- Anchor round the back of an upper arm for two actuators that bend the elbow. Users must be able to shift either anchor in steps of about 10 mm.
- Datum: a circle of 65 mm radius, centred 10 mm behind the arm's axis, its plane falling 12° to the back. Angles run from straight outward round the back.
- Four seats with M4 threads lie on that circle at 35°, 86° and 121°, and on its tangent 20 mm forward of 0°. The 35° seat is level with the plane, the others 10 mm above it.
- Pulls of up to 275 N toward the hand: at 0°, 16.5 mm outside the part's face, and at 138°, 8 mm outside. Both start 10 mm above the plane.
- Nuts need 6 mm of free height underneath.
- Worn on the body, sweat; 5 a year.

Shifting an anchor in 10 mm steps calls for a grid: 21 columns by three rows of 4.5 mm holes at 10 mm pitch, in a strip 32 mm wide. That leaves 3.75 mm of metal outside the outer rows.

Twist at the outer anchor sets the thickness. About the strip's mid-thickness the pull gives 275 × 17.75 = 4.9 N m, and about two thirds goes to the nearer seat, 20 mm away. Across a column of holes 18.5 mm of width remains, so the nominal shear is 3 × 3,250 / (18.5 × 2.5²) = 84 MPa. Aluminium 5052-H32 yields in shear at about 110 MPa; a 2 mm strip would be past that. The holes raise the stress locally, so this anchor gets a pull test.

It is cut flat by laser with all its holes, then rolled to 65 mm inside radius through 145°. The front leg stays straight for 39 mm and lies flat on its seat; the other end has a short straight leg. The corners are rounded 6 mm and the strip is tumbled, since it is worn next to sleeves and hands.

CAD program (OpenSCAD, mm):

```openscad
// Top strip, in the upper arm's frame: the origin is the shoulder joint, x points to the front,
// y toward the body and z up the arm. The centre of the 65 mm circle lies at (-10, 0, -95).

$fn = 96;

STRIP_W = 32;
STRIP_T = 2.5;
STRIP_CORNER = 6;
STRIP_END = 9;
PITCH = 10;
STRIP_HOLE = 4.5;

centre = [-10, 0, -95];
tilt = 12;
radius = 65;
arc = [0, 145];
first = -30;
last = 170;

arc_steps = 145;
eps = 0.1;

mid_radius = radius + STRIP_T / 2;
rolled_length = (arc[1] - arc[0]) * PI / 180 * mid_radius;

function rolled(column) = min(max(column, 0), rolled_length);
function turn(column) = -90 - arc[0] - rolled(column) / mid_radius * 180 / PI;

// A place in the hoop's plane, depth outside its inner face.
function on_hoop(column, depth) =
    let (a = turn(column), x = radius + depth, y = rolled(column) - column)
    [x * cos(a) - y * sin(a), x * sin(a) + y * cos(a)];

// A place on the hoop's outer face: z points outward and x toward the fingers.
module hoop(column, row) {
    translate([0, 0, row])
        rotate([0, 0, turn(column)])
            translate([radius + STRIP_T, rolled(column) - column, 0])
                rotate([0, 90, 0])
                    children();
}

module plain_hoop() {
    columns = [
        first - STRIP_END,
        for (i = [0 : arc_steps]) rolled_length * i / arc_steps,
        last + STRIP_END
    ];
    inner = [for (column = columns) on_hoop(column, 0)];
    outer = [for (i = [len(columns) - 1 : -1 : 0]) on_hoop(columns[i], STRIP_T)];
    linear_extrude(STRIP_W, center = true)
        polygon(concat(inner, outer));
}

// Cuts the two corners of an end whose strip runs along +y.
module round_end() {
    for (side = [0, 1])
        mirror([side, 0, 0])
            linear_extrude(3 * STRIP_T, center = true)
                translate([STRIP_W / 2 - STRIP_CORNER, 0])
                    difference() {
                        translate([0, -eps])
                            square([STRIP_CORNER + eps, STRIP_CORNER + eps]);
                        translate([0, STRIP_CORNER])
                            circle(STRIP_CORNER);
                    }
}

translate(centre)
    rotate([0, -tilt, 0])
        difference() {
            plain_hoop();

            // The four corners of the strip.
            hoop(first - STRIP_END, 0)
                rotate([0, 0, 180])
                    round_end();
            hoop(last + STRIP_END, 0)
                round_end();

            for (column = [first : PITCH : last], row = [-PITCH, 0, PITCH])
                hoop(column, row)
                    cylinder(h = 3 * STRIP_T, r = STRIP_HOLE / 2, center = true);
        }
```
